- Last gear before the crankshaft of a walking robot. It drives the shaft by friction alone and must slip when someone holds a leg, again and again, without damage.
- Shaft: hardened-and-tempered steel, 5.95 mm across.
- A steel flange on one side and a stainless plate on the other, both 14 mm across, squeeze this gear with 150 N. Slip is wanted at 0.25 N m.
- Driven by a brass pinion: 12 teeth, module 0.5, 20°, shift +0.3, face 5 mm, 14.25 mm between centres; ratio 3.75.
- Case radius round the shaft: 12.1 mm.
- 45 rpm, greased, indoors.
- Quantity: 2 a year.

Here the gear is also a friction disc and a bearing, so phosphor bronze does all three jobs: it slides on greased steel without seizing.

Two faces with a mean radius of 5 mm under 150 N slip at 0.25 N m when friction is 0.17. The pressure is only 150 N / 126 mm² = 1.2 MPa, so wear is slow. Both faces are left plain, and there is no key, since a key would defeat the slip. The 6 mm bore turns freely on the 5.95 mm shaft.

The ratio asks for 45 teeth, with a shift of -0.3 to keep the centre distance. At slip the teeth carry 0.25 / 0.01125 = 22 N. On the 3 mm face that is about 37 MPa at the root, too much for a plastic gear under repeated load but easy for bronze.

It is turned from 25 mm bar and hobbed.

The part in FreeCAD (millimetres):

```python
"""Clutch wheel."""

import math
import FreeCAD as App
import Part
from FreeCAD import Vector

MODULE, PINION_TEETH, WHEEL_TEETH, SHIFT, BACKLASH = 0.5, 12, 45, 0.3, 0.05  # four stages, 198 to 1
CLUTCH_WHEEL = (-5.1, 3)
CLUTCH_SEAT = 6
EASE = 0.2
UP = Vector(0, 0, 1)
BELOW = Vector(0, 0, -1)


def sin(degrees):
    return math.sin(math.radians(degrees))


def cos(degrees):
    return math.cos(math.radians(degrees))


def lead_in(at, outward, d, size=0.3):
    """A chamfer at the mouth of a bore."""
    return Part.makeCone(d / 2, d / 2 + size, size, at - outward * size, outward)


def tip_diameter(teeth):
    return MODULE * (teeth + 2 + (2 if teeth == PINION_TEETH else -2) * SHIFT)


def toothed(teeth):
    """Involute teeth of 20 degrees, the first on +x."""
    shift, pitch = SHIFT if teeth == PINION_TEETH else -SHIFT, MODULE * teeth / 2
    base, tip, root = pitch * cos(20), tip_diameter(teeth) / 2, pitch - MODULE * (1.25 - shift)

    def involute(r):
        return math.tan(math.acos(base / r)) - math.acos(base / r)

    def half_tooth(r):
        return math.degrees((math.pi / 2 + 2 * shift * sin(20) / cos(20)) / teeth - BACKLASH / (2 * pitch)
                            + involute(pitch) - involute(max(r, base)))

    def at(r, turn, s):
        angle = turn + s * half_tooth(r)
        return Vector(r * cos(angle), r * sin(angle), 0)

    edges = []
    for k in range(teeth):
        turn = 360 * k / teeth
        last = 360 * (k - 1) / teeth
        edges += Part.makePolygon([at(base, last, 1), at(root, last, 1), at(root, turn, -1), at(base, turn, -1)]).Edges
        edges.append(Part.Arc(*[at(r, turn, -1) for r in (base, (base + tip) / 2, tip)]).toShape())
        edges.append(Part.LineSegment(at(tip, turn, -1), at(tip, turn, 1)).toShape())
        edges.append(Part.Arc(*[at(r, turn, 1) for r in (tip, (base + tip) / 2, base)]).toShape())
    return Part.Face(Part.Wire(edges))


teeth = WHEEL_TEETH
wide = CLUTCH_WHEEL[1]
bore = CLUTCH_SEAT

part = toothed(teeth).extrude(UP * wide)
part = part.cut(Part.makeCylinder(bore / 2, wide))
part = part.cut(lead_in(Vector(0, 0, 0), BELOW, bore, EASE))
part = part.cut(lead_in(Vector(0, 0, wide), UP, bore, EASE))

result = part
Part.show(result)
```
